- Locks an upright 2.0 mm steel post to the thin drum of a clockwork figure, and is the seat for a spring.
- The post comes up through a 2.1 mm hole at the crown of the drum, a cylinder of 13.6 mm outer radius. Its head is inside. This piece must hold it there from outside.
- The spring is 3.3 mm outside and 2.7 mm inside. It reaches up to a cymbal whose underside is 9.2 mm above the crown, and needs at least 7.5 mm of that.
- The post has no thread, and its upper end has a 0.2 mm chamfer. Assembly is at a small bench press.
- Light, repeated taps from a drumstick; indoors.
- 50,000 needed each year.

This is a plain ring that must grip, so the bore matters most. I turn it from C360 bar, which cuts cleanly and holds a bore of 1.95 mm. On the 2.0 mm post that is 0.05 mm of interference.

The outside is 4 mm. Inside the chamfer that leaves a flat top of 3.6 mm, which carries the whole 3.3 mm spring with 0.15 mm to spare while it stands centred. The spring has (2.7 − 2.0)/2 = 0.35 mm of play round the post, so it can slide 0.2 mm out over the chamfer on one side. It still rests on the flat round most of its turn, and does not pass the 4 mm outside. The height is 1.2 mm. It gives the press fit some length and leaves the spring 8.0 mm of the 9.2 mm.

The underside stays flat. On the drum's curve the edge of that flat stands off by only 1.8²/(2 × 13.6) = 0.12 mm, so shaping it to the drum would bring little and would force the worker to line it up. Both outer edges have the same 0.2 mm chamfer, so either end can go down.

CAD program (CadQuery, mm):

```python
"""Post collar."""

import cadquery as cq

LEAD = 0.2  # chamfer of the outer edges; the bore has none
COLLAR_D = 4
COLLAR_H = 1.2
PRESS_BORE = 1.95

collar = (
    cq.Workplane("XY")
    .circle(COLLAR_D / 2)
    .extrude(COLLAR_H)
    .edges("%CIRCLE")
    .chamfer(LEAD)
    .faces(">Z")
    .workplane()
    .hole(PRESS_BORE)
)

result = collar
```
